A copper capillary, 2.2 mm outside, feeds refrigerant into the stainless evaporator tube of a chiller, 8 mm outside with a 6.0 mm bore, and the space between the two has to be closed for good. The capillary comes in along the tube's axis, straight for the last 14 mm before the tube's end face, and must finish 15 mm inside it. The joint is torch brazed from below, sees 10.3 bar of R134a and temperatures below -10 °C, and is made 1,500 times a year.

The gap between a 2.2 mm capillary and a 6.0 mm bore is 1.9 mm all round, far too wide for braze to bridge. A turned bush splits it into two narrow gaps of 0.05 mm, with a 5.9 mm shank outside and a 2.3 mm hole inside. Brass C360 turns cleanly, and silver alloy joins it to both copper and stainless steel.

The shank is 10 mm long. Pressure pushes on it with 1.03 MPa × 28 mm² = 29 N, which spreads over about 180 mm² of braze, or 0.16 MPa.

A head 8.5 mm across and 3 mm thick stops against the tube's end. Without it the bush could slip up the bore while the braze is liquid. It doesn't keep the bush from dropping: both fits are loose and the tube opens downward, so a steel fork under the head must hold it up until the braze has set. The head also covers the tube's wall, so the braze can be fed at a visible corner.

The capillary passes right through and ends 5 mm beyond the shank, away from braze that creeps up the hole. A short taper on the shank's tip guides it in.

The part in build123d (millimetres):

```python
"""Capillary bush, drawn upside down: the tube's end face is at z = 0, and the shank, which points up in the chiller, runs to -z."""

from build123d import *

CAPILLARY_D = 2.2


def turned(profile, mode=Mode.ADD):
    """Revolves a run of (diameter, z), closed along the axis."""
    with BuildSketch(Plane.XZ) as section:
        Polygon((0, profile[0][1]), *[(d / 2, z) for d, z in profile if d], (0, profile[-1][1]), align=None)
    revolve(section.sketch, Axis.Z, mode=mode)


BUSH, BUSH_BORE = [(5.3, -10), (5.9, -9.7), (5.9, 0), (8.5, 0), (8.5, 3)], CAPILLARY_D + 0.1
profile = BUSH
d = BUSH_BORE

with BuildPart() as part:
    turned(profile)
    Hole(d / 2)

result = part.part
```
